The control board of our model truck needs a floor to stand on, which also closes its box from below. 20,000 a year.

Origin: the top centre of the first of two chassis posts, 8.6 mm across; the second is at (21.5, −13.8). Each has a clear hole for a 2.6 mm screw from below, which goes on through the board into the box's cover. The cover's outline runs from x = −20 to 28 and y = −29.1 to 6.2, corner radius 2, wall 1.6; its rim comes down to z = 2. The board is 1.6 thick with its underside at z = 4, and starts 2.4 inside that outline. It has 2.8 holes over the posts and 2.0 holes at (−15.6, −24.7) and (−15.6, 1.8). Solder tails stick out below it.

All in millimetres. Splashes and dust come from outside; the only load is the screws' clamping.

With no load but the screws, this is a job for a thin ABS moulding, which stays flat and keeps its size in the wet, so board and cover keep fitting.

The plate follows the cover's outline and is 2 mm thick at the rim, thinned to 1.3 mm inside to give the solder tails more room. A lip 1 mm high stands just inside the cover's wall, so a splash has to climb over it.

Two 5.4 mm posts lift the board to z = 4 where the screws pass. The clamping force runs straight from the chassis post through tray and board into the cover, and the plate doesn't bend. At the far end there are no screws: two 3.2 mm posts carry the board, and tapered 1.8 mm pegs locate it.

Below, two rings 1.5 mm deep fit over the chassis posts. Their mouths flare, so the tray finds its place before any screw is in.

CAD program (FreeCAD, mm):

```python
"""Electronics tray, in the truck's coordinates: the brief's origin is at (12, -17.2, 60) here, with the same axes."""

from math import radians, tan
import FreeCAD as App
import Part
from FreeCAD import Vector

DRAFT = 1
CLEAR = 2.8
BOSS = 5.4
BOX_X = (-8, 40)
BOX_Y = (-46.3, -11)
TRAY_Z = 60
BOARD_Z = 64
BOARD_T = 1.6
BOARD_SCREWS, BOARD_POST = [(12, -17.2), (33.5, -31)], 8.6
BOARD_PEGS, PEG_D = [(BOX_X[0] + 4.4, BOX_Y[0] + 4.4), (BOX_X[0] + 4.4, BOX_Y[1] - 4.4)], 1.8


def oblong(inset, r, start, end):
    """The tray's rectangle, inset on each side, from z = start up to end, with upright edges of radius r."""
    box = Part.makeBox(
        BOX_X[1] - BOX_X[0] - 2 * inset,
        BOX_Y[1] - BOX_Y[0] - 2 * inset,
        end - start,
        Vector(BOX_X[0] + inset, BOX_Y[0] + inset, start),
    )
    upright = [e for e in box.Edges if e.BoundBox.XLength < 0.01 and e.BoundBox.YLength < 0.01]
    return box.makeFillet(r, upright)


def post(d, at, start, end, draft=0):
    """A round boss or hole from start to end, d across at start."""
    base, way = Vector(at[0], at[1], start), Vector(0, 0, 1 if end > start else -1)
    length = abs(end - start)
    if draft:
        return Part.makeCone(d / 2, d / 2 - length * tan(radians(draft)), length, base, way)
    return Part.makeCylinder(d / 2, length, base, way)


BOX_SEAM, BOX_WALL = TRAY_Z + 2, 1.6

tray = oblong(0, 2, TRAY_Z, BOX_SEAM)
tray = tray.fuse(oblong(BOX_WALL + 0.15, 2 - BOX_WALL - 0.15, BOX_SEAM, BOX_SEAM + 1))
tray = tray.cut(oblong(2.9, 1, TRAY_Z + 1.3, BOX_SEAM + 1))

bosses = [post(BOSS, at, TRAY_Z + 1, BOARD_Z, DRAFT) for at in BOARD_SCREWS]
for at in BOARD_PEGS:
    bosses.append(post(3.2, at, TRAY_Z + 1, BOARD_Z))
    bosses.append(post(PEG_D, at, BOARD_Z, BOARD_Z + BOARD_T + 0.8, 3))

# rings that sit over the chassis posts
rings = [
    post(BOARD_POST + 3, at, TRAY_Z, TRAY_Z - 1.5).cut(post(BOARD_POST + 0.1, at, TRAY_Z, TRAY_Z - 1.5, -12))
    for at in BOARD_SCREWS
]
tray = tray.multiFuse(bosses + rings).removeSplitter()

for at in BOARD_SCREWS:
    tray = tray.cut(post(CLEAR, at, TRAY_Z, BOARD_Z, -DRAFT))

result = tray.removeSplitter()
Part.show(result)
```
